Our coating cabinet has a frame in two halves. Vessels are set on the open lower half, and then the upper half is lowered over them by hoist. I need the piece that guides each upper post onto its lower post and keeps it there.

Both posts are square tube, 50 mm outside and 44 mm inside, and they meet end to end. The weight passes from tube to tube, so your piece only locates. Taking the seam as zero, the upper post has a 9 mm hole through one wall, centred 25 mm up, for a screw that locks the halves together.

All six posts must find their places in the same movement, and the upper half must come off again if a vessel has to be replaced. The piece stays with the lower half. Six per cabinet make 72 a year.

Six posts have to slip on together, so the upper part needs play and the lower part needs none. The spigot is milled from S235 bar, which welds to the post.

- **Lower part:** 44 mm square and 30 mm long. It fills the lower tube, which holds it upright while it is welded in. A bead round the seam would hold the upper post off the lower one, so the spigot is plug-welded through the post's wall, and the weld is ground flush. For this I have asked the lower posts' designer for a 12 mm hole in an outer wall that no rail covers, 15 mm below the seam.
- **Upper part:** 43.4 mm square and 50 mm high. This leaves 0.3 mm on each side in the upper tube. The upper frame is tacked together while its posts stand on the spigots, so this small play is enough for all six.
- **Top edge:** a 2 mm chamfer catches a post that arrives slightly to one side.
- **Thread:** M8, 22 mm deep, in one side at 25 mm above the seam, behind the post's hole. Its screw draws the post's wall against the spigot, and comes out again when the halves are parted.

The sizes of both squares are nominal, for a bore of exactly 44 mm. Ordinary welded tube can be some tenths off and has a seam ridge inside, which would stop the spigot in either post. I have therefore asked the posts' designer to have the ridge ground away, 35 mm deep in the lower posts and 55 mm deep in the upper ones. The bores are measured before the spigots are milled. Each lower part is then cut to the bore of its own post, so that none can lean while it is welded, and every upper part 0.6 mm under the smallest upper bore.

CAD program (build123d, mm):

```python
"""Post spigot. The upper frame is tacked together while its posts stand on these, so that all six enter"""

import math
from build123d import *

TUBE, TUBE_WALL = 50, 3
SPIGOT, SPIGOT_RISE, SPIGOT_LEAD = 43.4, 50, 2
COARSE = {3: 0.5, 4: 0.7, 5: 0.8, 6: 1, 8: 1.25, 10: 1.5, 12: 1.75, 16: 2}
CENTRE, CUT = [(0, 0)], Mode.SUBTRACT


def spot(axis, u, v, along):
    return {"Z": (u, v, along), "X": (along, u, v), "Y": (u, along, v)}[axis]


def raise_sketch(sketch, a, b, axis="Z", mode=Mode.ADD):
    plane = {"Z": Plane.XY.offset(a), "X": Plane.YZ.offset(a), "Y": Plane.XZ.offset(-a)}[axis]
    extrude(plane * sketch, amount=abs(b - a), dir=spot(axis, 0, 0, math.copysign(1, b - a)), mode=mode)


def boss(d, a, b, at=CENTRE, axis="Z", mode=Mode.ADD):
    with BuildSketch() as section:
        with Locations(*at):
            Circle(d / 2)
    raise_sketch(section.sketch, a, b, axis, mode)


def drill(d, a, b, at=CENTRE, axis="Z"):
    boss(d, a, b, at, axis, CUT)


def tap(thread, a, b, at=CENTRE, axis="Z"):
    """A blind thread from the face at a to b, and the core hole under it; thread is a metric size, or diameter and pitch."""
    d, pitch = thread if isinstance(thread, tuple) else (thread, COARSE[thread])
    drill(d, a, b, at, axis)
    drill(core_size(d, pitch), a, b + math.copysign(math.ceil(2 * pitch), b - a), at, axis)


def core_size(d, pitch):
    return round(d - pitch, 1)


def pad(wide, long, radius, a, b, at=CENTRE, axis="Z", mode=Mode.ADD, rim=0):
    """A rectangle with round corners; with rim, only a band of that width inside its outline."""
    with BuildSketch() as section:
        with Locations(*at):
            RectangleRounded(wide, long, radius) if radius else Rectangle(wide, long)
            if rim:
                RectangleRounded(wide - 2 * rim, long - 2 * rim, radius - rim, mode=CUT)
    raise_sketch(section.sketch, a, b, axis, mode)


with BuildPart() as part:
    pad(TUBE - 2 * TUBE_WALL, TUBE - 2 * TUBE_WALL, 4, -30, 0)  # nominal: cut to the measured bore of its own post, and plug-welded through the post's wall
    pad(SPIGOT, SPIGOT, 4, 0, SPIGOT_RISE)  # nominal: cut to 0.6 under the smallest upper bore
    chamfer(part.edges().group_by(Axis.Z)[-1], SPIGOT_LEAD)
    tap(8, SPIGOT / 2, SPIGOT / 2 - 22, [(0, SPIGOT_RISE / 2)], "X")

result = part.part
```
